A horn's air way begins to widen in a long curved tube, and this piece forms the back of it. The front is a shell whose edges, 0.5 mm wide, lie in the plane of the tube's centre line. With the narrow end as datum, the tube sets off to the left, climbs round and over, and ends 159 mm to the right and 187 mm up, heading down to the right. It is 13 mm outside at the start and 15 mm at the end, where rings join it to its neighbours. The bell's tube wraps round outside, its inner side 86 mm to the left, and the case allows 270 mm upward. We can't draw or expand tapered tube. Breath reaches 0.2 bar; 1,000 a year.

The front's edges lie in one plane, so the back is the matching half shell, open toward that plane. A half round section has no undercut and comes straight out of a press tool. The blank is laser cut from C260 brass sheet, pressed and trimmed. This gives a curved taper without drawing one.

The wall is 0.5 mm to meet the front's edges squarely. The two are brazed along both seams and the seams are smoothed.

The centre line is about 482 mm long. After a 44 mm bend near the start it runs through broad arcs of roughly 130 to 160 mm radius, with a tighter one just before the end. The diameter grows evenly by 2 mm over the length. The last 15 mm are straight for the joining ring, and each end stops 0.15 mm short to leave a gap at the butt joint.

The part in CadQuery (millimetres):

```python
"""First branch back.

The origin lies inside the curve: the narrow end is at x = -30, y = -64. y points up, z toward the front."""

from math import tan
import cadquery as cq

Z = cq.Vector(0, 0, 1)
BORE, WALL = 12, 0.5
TUBE = BORE + 2 * WALL
BUTT_GAP = 0.15
JOINT, JOINT_WAY = cq.Vector(129, 123), cq.Vector(2, -3)
FIRST_BRANCH = [(-30, -64, 0), (-84, -64, 0, 44), (-122, 29, 0, 0), (-75, 130, 0, 0), (38, 206, 0, 0),
                (*(JOINT - JOINT_WAY * 6).toTuple(), 0), JOINT.toTuple()]
FIRST_SIZE = (TUBE, 2)


def bends(rows):
    """Each bend of a centre line: where it starts and ends."""
    points = [cq.Vector(*row[:3]) for row in rows]
    at = points[0]
    for row, before, corner, after in zip(rows[1:], points, points[1:], points[2:]):
        way_in, way_out = (corner - before).normalized(), (after - corner).normalized()
        reach = row[3] * tan(way_in.getAngle(way_out) / 2) or (corner - at).Length
        at = corner + way_out * reach
        yield corner - way_in * reach, at


def course(rows):
    """A centre line of straights and arcs."""
    at = cq.Vector(*rows[0])
    line = cq.Workplane("XY").moveTo(at.x, at.y)
    for start, end in bends(rows):
        if (start - at).Length > 1e-4:
            line = line.lineTo(start.x, start.y)
        line = line.tangentArcPoint((end.x, end.y), relative=False)
        at = end
    return line.lineTo(*rows[-1][:2]).wire()


def across(point, way):
    """The workplane across a flat centre line, its y pointing to the front."""
    return cq.Workplane(cq.Plane(origin=point, xDir=Z.cross(way), normal=way))


def half_ring(workplane, r):
    """The back half of a tube's section."""
    inner = r - WALL
    return (
        workplane.moveTo(r, 0)
        .threePointArc((0, -r), (-r, 0))
        .lineTo(-inner, 0)
        .threePointArc((0, -inner), (inner, 0))
        .close()
    )


def swept(rows, size, short=BUTT_GAP):
    """A section that grows along a flat centre line: half a tube, pressed from sheet."""
    points = [cq.Vector(*row[:3]) for row in rows]
    way_in = (points[1] - points[0]).normalized()
    way_out = (points[-1] - points[-2]).normalized()
    first, last = points[0] + way_in * short, points[-1] - way_out * short
    line = course([first.toTuple(), *rows[1:-1], last.toTuple()])

    sections = half_ring(across(first, way_in), size[0] / 2)
    sections = half_ring(sections.copyWorkplane(across(last, way_out)), (size[0] + size[1]) / 2)
    return sections.sweep(line, multisection=True)


result = swept(FIRST_BRANCH, FIRST_SIZE)
```
